This piece turns a servo's horn through 180 degrees with 0.157 N m at stall and turns the position sensor with it. From z = 0, where its hub stands on a gear: a 7-tooth pinion 6.0 mm away drives it (module 0.414, 23 degrees, shift +0.25, tip 3.83 mm, root 2.2 mm, z -0.2 to 4.6, backlash 0.04 mm); the sensor's 1.3 mm shaft rises inside, with a step at z = 2.0 and a flat 0.4 mm from the axis up to z = 4.3, and may take no thrust. The housing offers a 4.87 mm bearing from z = 5.55 to 6.5, a thrust pad at 4.75, a radius of 4.96 mm, and two stops with faces 115 degrees either side of the flat, from z = 4.8 to the roof at 5.4, to be met at 95 degrees. Horns have a 20-tooth, 4.8 mm spline, 3.2 mm long up to z = 9.8, and a 2 mm self-tapping screw. Make 500,000 a year, for damp air up to 60 °C.

Gear, journal, spline and stop lug are one PA6 moulding, so no joint has to carry 0.157 N m.

The centres give 22 teeth. A tip diameter of 9.6 mm fits the housing, and at the pitch radius of 4.55 mm the teeth carry 34 N over a 4.6 mm face.

The stops stand at 115 degrees and must be met at 95, so the lug is 40 degrees wide. It rises 0.65 mm above the teeth and overlaps the stops by 0.45 mm.

The bore closes on the shaft's flat without play, so the sensor follows exactly. It turns from round to flatted at z = 2.3, 0.3 mm above the shaft's step, so a push on the horn misses the sensor.

A ring recess 2.0 mm deep cores the thick hub, leaving walls of about 1.1 mm. The horn's screw cuts into a 1.7 mm hole. Three sunk gates feed the rim.

The model, in CadQuery:

```python
"""Output gear."""

import math
import cadquery as cq

LEAD_IN = 0.15
TIP = 29.5
DECK = 15.1  # the floor under the gears; this and TIP are heights above the servo's base
SNUG = 0.02
END_FLOAT = 0.15
CENTRES, TOWARD, PRESSURE_ANGLE, SHIFT = 6.0, 0, 23, 0.25
PINION_COUNT = 7
WHEEL_COUNT, WHEEL_TIP_D, WHEEL_ROOT_D = 22, 9.6, 8.03
BACKLASH = 0.04  # more than damp teeth swell
FACE_1, FACE_2, FACE_3, FACE_4 = 0.7, 0.85, 2.15, 4.6
GAP_1 = 0.3
GAP_2 = 0.25
GAP_3 = 0.2
DIMPLE_D = 1.0
DIMPLE_DEPTH = 0.25
DIMPLES = 3
OUTPUT_GATE_R = 3.2
POT_SHAFT_D, SHAFT_FLAT, FLAT_LENGTH, SHAFT_RELIEF = 1.3, 0.4, 2.3, 0.3
SPLINE_D, SPLINE_ROOT, SPLINE_TEETH, SPLINE_LENGTH, HORN_HOLE = 4.8, 4.4, 20, 3.2, 1.7
SPLINE_TAPER = 0.8
LUG_OUTER = 4.75
LUG_ANGLE = 40
LUG_HEIGHT = 0.65
RECESS_INNER, RECESS_OUTER, RECESS_DEPTH = 1.8, 2.9, 2.0
GEAR_1_Z = DECK + END_FLOAT
GEAR_2_Z = GEAR_1_Z + FACE_1 + GAP_1
GEAR_3_Z = GEAR_2_Z + FACE_2 + GAP_2
OUTPUT_Z = GEAR_3_Z + FACE_3 + GAP_3
GEARS_TOP = OUTPUT_Z + FACE_4
SHAFT_STEP = GEARS_TOP - SHAFT_RELIEF - FLAT_LENGTH


def level(z):
    return cq.Workplane("XY", origin=(0, 0, z))


def polar(radius, degrees):
    return radius * math.cos(math.radians(degrees)), radius * math.sin(math.radians(degrees))


def sector(plane, inner, outer, start, end):
    """A piece of a ring, between two angles."""
    middle = (start + end) / 2
    return (
        plane.moveTo(*polar(inner, start))
        .lineTo(*polar(outer, start))
        .threePointArc(polar(outer, middle), polar(outer, end))
        .lineTo(*polar(inner, end))
        .threePointArc(polar(inner, middle), polar(inner, start))
        .close()
    )


def involute_teeth(count, tip_d, root_d, shift, phase):
    """The outline of a spur gear, with the middle of one tooth at the angle phase. Each gap ends in one full round, tangent to both flanks."""
    alpha = math.radians(PRESSURE_ANGLE)
    module = 2 * CENTRES / (PINION_COUNT + WHEEL_COUNT)
    tip, root = tip_d / 2, root_d / 2
    base = module * count / 2 * math.cos(alpha)
    half_at_pitch = (math.pi / 2 + 2 * shift * math.tan(alpha) - BACKLASH / module / 2) / count

    def slope(radius):
        return math.acos(min(base / radius, 1))

    def half_tooth(radius):
        return math.degrees(half_at_pitch + math.tan(alpha) - alpha - math.tan(slope(radius)) + slope(radius))

    def round_bottom(radius):
        """How deep the round reaches that leaves the flanks at that radius."""
        gap = math.radians(180 / count - half_tooth(radius))
        return radius * (math.cos(gap) - math.sin(gap) * math.tan(math.pi / 4 - (gap + slope(radius)) / 2))

    foot = root
    for _ in range(20):
        foot += (root - round_bottom(foot)) / 2
    radii = [foot + (tip - foot) * (k / 6) ** 1.5 for k in range(7)]
    outline = cq.Workplane("XY").moveTo(*polar(foot, phase - half_tooth(foot)))
    for k in range(count):
        middle = phase + 360 * k / count
        rising = [polar(r, middle - half_tooth(r)) for r in radii]
        falling = [polar(r, middle + half_tooth(r)) for r in reversed(radii)]
        outline = (
            outline.spline(rising[1:], includeCurrent=True)
            .threePointArc(polar(tip, middle), falling[0])
            .spline(falling[1:], includeCurrent=True)
            .threePointArc(
                polar(root, middle + 180 / count),
                polar(foot, middle + 360 / count - half_tooth(foot)),
            )
        )
    return outline.close()


def wheel_teeth():
    """A wheel turns a gap toward its pinion."""
    return involute_teeth(WHEEL_COUNT, WHEEL_TIP_D, WHEEL_ROOT_D, -SHIFT, TOWARD + 180 + 180 / WHEEL_COUNT)


def dimples(radius):
    """A ring of recesses in a gear's underside."""
    return cq.Workplane("XY").polarArray(radius, 0, 360, DIMPLES).circle(DIMPLE_D / 2)


def flatted(diameter, flat):
    """A round section with a flat at that distance from its middle."""
    half = math.sqrt((diameter / 2) ** 2 - flat**2)
    return cq.Workplane("XY").moveTo(flat, -half).threePointArc((-diameter / 2, 0), (flat, half)).close()


height = TIP - OUTPUT_Z

# Journal and spline
body = (
    cq.Workplane("XZ")
    .polyline(
        [
            (0, 0),
            (SPLINE_D / 2, 0),
            (SPLINE_D / 2, height - SPLINE_TAPER),
            (SPLINE_D / 2 - 2 * LEAD_IN, height),
            (0, height),
        ]
    )
    .close()
    .revolve(360, (0, 0), (0, 1))
)
groove = (SPLINE_D - SPLINE_ROOT) / 2
notch = cq.Wire.makePolygon(
    [
        cq.Vector(0, -groove / 3),
        cq.Vector(groove, -groove * 4 / 3),
        cq.Vector(groove, groove * 4 / 3),
        cq.Vector(0, groove / 3),
    ],
    close=True,
)
body = body.cut(
    level(height - SPLINE_LENGTH)
    .polarArray(SPLINE_ROOT / 2, 0, 360, SPLINE_TEETH)
    .eachpoint(lambda loc: notch.moved(loc), True)
    .extrude(SPLINE_LENGTH)
)

# Teeth and stop lug
body = body.union(wheel_teeth().extrude(FACE_4))
body = body.union(
    sector(level(FACE_4), SPLINE_ROOT / 2, LUG_OUTER, -LUG_ANGLE / 2, LUG_ANGLE / 2).extrude(LUG_HEIGHT)
)

# Coring, and the bore that slides on the shaft's flat without play and stays clear of its step and tip
body = body.cut(cq.Workplane("XY").circle(RECESS_OUTER).circle(RECESS_INNER).extrude(RECESS_DEPTH))
body = body.cut(dimples(OUTPUT_GATE_R).extrude(DIMPLE_DEPTH))
bore = POT_SHAFT_D + SNUG
body = body.cut(flatted(bore, SHAFT_FLAT - SNUG).extrude(FACE_4))
body = body.cut(cq.Workplane("XY").circle(bore / 2).extrude(SHAFT_STEP + SHAFT_RELIEF - OUTPUT_Z))
body = body.cut(cq.Solid.makeCone(bore / 2 + LEAD_IN, bore / 2, LEAD_IN))

# Hole for the horn screw
body = body.cut(level(FACE_4).circle(HORN_HOLE / 2).extrude(height - FACE_4))
body = body.cut(
    cq.Solid.makeCone(HORN_HOLE / 2, HORN_HOLE / 2 + LEAD_IN, LEAD_IN, pnt=cq.Vector(0, 0, height - LEAD_IN))
)

result = body
```
